Just past half a turn in either direction, a robot's turret has to be stopped by a loose link that its own dog pushes over. The link turns on a vertical 20 mm shoulder screw with 25.5 mm of height under the head; 390 mm from that pivot is the turret's axis, about which the 50 mm dog, in a 60 mm soft sleeve, circles at 262 mm, and at 28° to either side of the line between them a fixed lug, whose face runs from 50 to 123 mm from the pivot and is milled to suit the link, takes the push. The drive presses with 34 kN and a crash with about 135 kN; the place is dry, and 200 a year are needed.

The link should be squeezed between dog and lug, not bent. With straight, parallel flanks the dog lands 115 to 119 mm from the pivot, directly opposite the lug's face, and the force passes across the link.

It is 50 mm wide with round ends, and 155 mm between the centres of those ends. The flanks run straight well past the place where the dog lands, so at the stop the dog bears on the flank and not the tip. The tip is round because the dog, when it comes round the other way, meets it first and pushes the link over.

A thickness of 25 mm fills the height and leaves 0.5 mm for free turning. Rolled plate may come a millimetre or so over that and would jam under the head, so the link is made from bright-drawn flat bar of 50 × 25 mm, which does not come over size. The dog pushes as near as 4 mm to the lug's outer end, so only about 8 mm of the lug bears evenly. The drive then gives 34,000 / (8 × 25) = 170 MPa, which S355 stands without yielding, but the crash gives 135,000 / (8 × 25) = 675 MPa, which it does not. The flank is pressed in there until some 16 mm bears at about 350 MPa, while the screw holds the other end with about 5 kN; the round dog dents the opposite flank too. The link still stops the turret, but it must be renewed after a crash. The ends are milled round. Only the pivot hole is reamed, to 20 mm, because the link has to swing freely on the screw.

CAD program (CadQuery, mm):

```python
"""Stop lever."""

import cadquery as cq

LEVER = (155, 50, 25)
LEVER_SCREW = (20, 50, 16, 22)  # ISO 7379: shoulder, its length, thread, its length

lever = (
    cq.Workplane("XY")
    .center(LEVER[0] / 2, 0)
    .slot2D(LEVER[0] + LEVER[1], LEVER[1])
    .extrude(LEVER[2])
    .cut(cq.Workplane("XY").circle(LEVER_SCREW[0] / 2).extrude(LEVER[2]))
)

result = lever
```
